We need the roof of a toy buggy. It ties the tops of two upright side plates together and is where a child's hand lands.

Take the roof's centre as datum. The plates are 2.5 mm thick and stand 22 mm to the left and right of it. Each ends in a tenon 10.5 mm long and 2.5 mm high, centred fore and aft on the datum, with slit ends that can spring inward by a few tenths. Your underside rests on the plates' shoulders. Plates for the rear wing begin 16.7 mm behind the datum; stay clear of them.

The load is 50 N straight down in the middle. A child presses the roof on by hand and may pull it off again to reach the wiring. No tools, no glue, indoor use, 50,000 a year.

The roof is a short beam over a 44 mm span, and it has to be flat, so I cut it from 2.5 mm plywood by laser. The face grain runs from side to side, because that is the way it bends.

It is 20.5 mm long and 52.2 mm wide, which leaves 2.8 mm of wood outside each slot. The slots are 10.3 mm long against tenons of 10.5 mm, so the sprung tenon ends hold the roof by friction and still let go. They are 2.6 mm wide to take the thickest sheet.

Two vents of 9.2 x 2 mm set the weakest section: 11.3 mm of width is left there. With 25 N at each plate, the moment is 25 x 15.3 = 382 N mm and the stress 32 MPa, against 50 to 60 MPa for basswood along the grain.

The part in CadQuery (millimetres):

```python
"""Roof."""

import cadquery as cq

PLY = 2.5  # three-ply basswood craft sheet; each batch is measured, and cut to its thickness
MORTISE_W = PLY + 0.1  # takes the thickest sheet of a batch
VENT_W, VENT_R = 2, 0.8
PANEL_Y = 22  # middle of the cabin sides and wing uprights
ROOF_L = 20.5
ROOF_W = 52.2
ROOF_R = 3
ROOF_TENON_L = 10.3
ROOF_VENT_L, ROOF_VENT_Y = 9.2, 6.9

vents = (
    cq.Workplane("XY")
    .pushPoints([(0, -ROOF_VENT_Y), (0, ROOF_VENT_Y)])
    .rect(ROOF_VENT_L, VENT_W)
    .extrude(PLY)
    .edges("|Z")
    .fillet(VENT_R)
)

roof = (
    cq.Workplane("XY")
    .rect(ROOF_L, ROOF_W)
    .extrude(PLY)
    .edges("|Z")
    .fillet(ROOF_R)
    .cut(
        cq.Workplane("XY")
        .pushPoints([(0, -PANEL_Y), (0, PANEL_Y)])
        .rect(ROOF_TENON_L, MORTISE_W)
        .extrude(PLY)
    )
    .cut(vents)
)

result = roof
```
